A breaker's closing toggle is anchored on a lever that gives way in a trip. The lever is a pair of equal plates, 22.5 mm apart; design the plate.

Coordinates (rearward, up) in mm from the lever's axis, lever latched:

- axis: a shaft of 11.95 mm that turns inside the lever
- toggle's anchor pin, 6 mm: (−2.5, 59)
- latch pin, 6 mm: (44, 0); the latch holds it down with a face that rises rearward at 36°
- a 6 mm cross pin of the toggle, which must be stopped from below when it reaches (8.5, 59.1)
- a fixed shaft, 7.85 mm: (40, 20); use it to stop the lever 0.8° below the latched position and 11° above
- a fixed hub, 13 mm: (−16, 42), to be cleared throughout

Released, the latch pin rises by 8°. The toggle loads the pair with 25 N·m, often as a blow. Greased. We need 20,000 plates a year.

Everything lies in one plane, so the plate is blanked, from 3.04 mm case-hardening steel. Hardening is needed at the bore, which runs on the turning shaft, and on the edges that pins strike. The eyes are ground after it, because it distorts them.

The bore is 12 mm in a hub of 11 mm radius. The two pin holes are 5.98 mm, a press fit, so that the pins tie the pair together. The latch's face slopes at 36°, so the latch pin carries 25 / (0.044 × cos 36°) = 700 N, or 350 N a plate: about 19 MPa in the hole.

A flat shoulder at height 56.1 stops the toggle's cross pin, 3 mm under its centre.

The rear edge opens into a fork round the fixed shaft. Its flanks lie at 10.5° and 32.4° from the horizontal, which allows for the shaft's own radius and gives both stops without another part. The floor stays 2 mm off the shaft. In front, a hollow of 7 mm radius clears the hub even at 11°. Corners have 1.5 mm radii for the die.

The model, in OpenSCAD:

```openscad
// Trip lever. One of two plates that anchor the toggle, drawn latched. Its shoulder stops the toggle past centre; its fork spans the fixed shaft, at OPEN_PAWL_AT.
// Points are (rearward, up) from the breaker's own datum; the solid's origin is on the lever's axis, CAM_AT.

$fn = 96;

function polar(centre, radius, angle) = centre + radius * [cos(angle), sin(angle)];

function heading(a, b) = atan2(b[1] - a[1], b[0] - a[0]);

function turned(point, centre, angle) = polar(centre, norm(point - centre), heading(centre, point) + angle);

SHEET = 3.04;
TIGHT = 0.02;
PIN = 6;
BLANK_R = 1.5;
SHAFT_AT = [-106, 110];
CRANK_R = 24;
TOGGLE_ARM = 123;
SHAFT_SWING = 47;
TOGGLE_PIN = polar(SHAFT_AT, CRANK_R, TOGGLE_ARM);
ROD_D = 7.9;
CAM_AT = [-150, 68];
CAMSHAFT_D = 12;
DRIVE_AT = [-166, 110];
OVER_CENTRE = 6;
ANCHOR_R = 59;  // the toggle's anchor on the latched trip lever
ANCHOR_ANGLE = 92.4;
TRIPPED = 8;  // degrees by which the released lever turns
BOSS_R = 11;  // from the anchor to the toggle's cross pin
ANCHOR_LATCHED = polar(CAM_AT, ANCHOR_R, ANCHOR_ANGLE);
LINK_CLOSED = heading(ANCHOR_LATCHED, turned(TOGGLE_PIN, SHAFT_AT, -SHAFT_SWING)) - OVER_CENTRE;
BOSS_CLOSED = polar(ANCHOR_LATCHED, BOSS_R, LINK_CLOSED);
LATCH_R = 44;
LATCH_LATCHED = polar(CAM_AT, LATCH_R, 0);
OPEN_PAWL_AT = [-110, 88];
eps = 0.01;

function centre_of(s) = [s[0], s[1]];
function radius_of(s) = len(s) > 2 ? s[2] : 0;

// The direction from a station to the tangent that leaves it for the next one.
function normal(a, b) =
    heading(a, b) + asin((radius_of(a) - radius_of(b)) / norm(centre_of(b) - centre_of(a))) - 90;

// Points anticlockwise along tangents: a station is a corner [u, v], or [u, v, r] for an arc about it, hollow if r is negative.
function outline(stations) =
    let (n = len(stations),
         normals = [for (k = [0 : n - 1]) normal(stations[k], stations[(k + 1) % n])])
    [for (k = [0 : n - 1])
        let (c = centre_of(stations[k]),
             r = radius_of(stations[k]),
             start = normals[(k + n - 1) % n],
             wrap = ((normals[k] - start) % 360 + 360) % 360 - (r < 0 ? 360 : 0),
             steps = r == 0 ? 0 : max(1, ceil(abs(wrap) / 360 * $fn)))
        for (i = [0 : steps])
            polar(c, r, start + (steps == 0 ? 0 : wrap * i / steps))];

// A blank with radii on its outer and its inner corners.
module eased(outer, inner) {
    offset(r = -inner) offset(delta = inner)
        offset(r = outer) offset(delta = -outer)
            children();
}

// Extrudes a (y, z) face between two values of x.
module profile(xs, origin = [0, 0]) {
    translate([xs[0], -origin[0], -origin[1]])
        rotate([90, 0, 90])
            linear_extrude(height = xs[1] - xs[0])
                children();
}

// Holes, or pins, along x.
module rounds(points, d, xs, origin = [0, 0]) {
    profile(xs, origin)
        for (p = points)
            translate(p) circle(d = d);
}

TRIP_RANGE = [-TRIPPED - 0.8, 3];

fork = heading(CAM_AT, OPEN_PAWL_AT);
reach = norm(OPEN_PAWL_AT - CAM_AT);
half = asin(ROD_D / 2 / reach);
low = fork - TRIPPED - TRIP_RANGE[1] - half;
high = fork - TRIPPED - TRIP_RANGE[0] + half;
shoulder = BOSS_CLOSED[1] - PIN / 2;

shape = outline([
    concat(CAM_AT, 11),
    concat(LATCH_LATCHED, 6),
    polar(CAM_AT, reach + 4, low),
    polar(CAM_AT, reach - 5.5, low),
    polar(CAM_AT, reach - 5.5, high),
    polar(CAM_AT, reach + 4, high),
    polar(CAM_AT, reach + 4, high + 8),
    [-127, 105, -3],
    [BOSS_CLOSED[0] + 6, shoulder],
    [BOSS_CLOSED[0] - 3.5, shoulder],
    concat(ANCHOR_LATCHED, 7),
    concat(turned(DRIVE_AT, CAM_AT, -TRIPPED - TRIP_RANGE[1]), -7)
]);

module lever() {
    difference() {
        profile([0, SHEET], CAM_AT)
            eased(BLANK_R, BLANK_R) polygon(shape);
        rounds([CAM_AT], CAMSHAFT_D, [-eps, SHEET + eps], CAM_AT);
        rounds([ANCHOR_LATCHED, LATCH_LATCHED], PIN - TIGHT, [-eps, SHEET + eps], CAM_AT);
    }
}

lever();
```
